An encoder's code wheel has to sit true on the tail of a motor shaft. You design what joins the two.

Zero is the shaft's shoulder, counting towards the tail's end. The shoulder is flat out to 11 across. The tail is 7.98 across and 8.5 long, and its last 6.1 mm have a flat 3.5 from the axis. The wheel is steel, 42 across and 0.3 thick, with a bore of 12. The face that the sensor reads must lie at 1.2. The sensor stands 1.8 in front of it and reads from 1 to 2.5, on a radius of 19.07.

The cover's floor is at 10.7. Assemblers fit wheel and hub last, from behind, and can reach them from the side. It turns at up to 1,000 rpm, at 80 °C. We need 20,000 a year.

What matters is that the wheel runs true to the bore, so this is a turned part in 6061-T6, with bore, pilot and wheel seat cut in one chucking.

The front face stands against the shaft's shoulder and sets the gap without adjustment. The wheel slips over an 11.96 pilot, 1.5 long, and is bonded against a flange 19 across. Its 0.3 then lies between 1.2 and 1.5, as asked. The flange is on the side away from the sensor.

The bore is 8.0, which leaves 0.02 on the tail. An M3 set screw at 5.4 bears on the flat, which begins at 2.4. The body is 15 across: from flat to outside is 7.5 - 3.5 = 4 mm, so a 4 mm screw ends flush. The length of 8.5 ends level with the tail, 2.2 short of the cover.

CAD program (OpenSCAD, mm):

```openscad
// Wheel hub. z = 0 stands against the shaft's shoulder; the code wheel is bonded under its flange.

$fn = 96;
eps = 0.01;

M3 = 3;
TAIL_D = 8;
WHEEL_BORE = 12;
WHEEL_PILOT_D = WHEEL_BORE - 0.04;
HUB_CHAMFER = 0.3;
WHEEL_HUB_D = 15;
WHEEL_HUB_L = 8.5;
WHEEL_PILOT_L = 1.5;
WHEEL_FLANGE_D = 19;
WHEEL_FLANGE_T = 1.5;
SET_SCREW_AT = 5.4;

bore = TAIL_D / 2;
pilot = WHEEL_PILOT_D / 2;
flange_back = WHEEL_PILOT_L + WHEEL_FLANGE_T;

module section() {
    polygon([
        [bore, HUB_CHAMFER],
        [bore + HUB_CHAMFER, 0],
        [pilot - HUB_CHAMFER, 0],
        [pilot, HUB_CHAMFER],
        [pilot, WHEEL_PILOT_L],
        [WHEEL_FLANGE_D / 2, WHEEL_PILOT_L],
        [WHEEL_FLANGE_D / 2, flange_back],
        [WHEEL_HUB_D / 2, flange_back],
        [WHEEL_HUB_D / 2, WHEEL_HUB_L],
        [bore, WHEEL_HUB_L]
    ]);
}

module hub() {
    difference() {
        rotate_extrude() section();
        translate([0, 0, SET_SCREW_AT])
            rotate([-90, 0, 0])
                cylinder(d = M3, h = WHEEL_HUB_D / 2 + eps);
    }
}

hub();
```
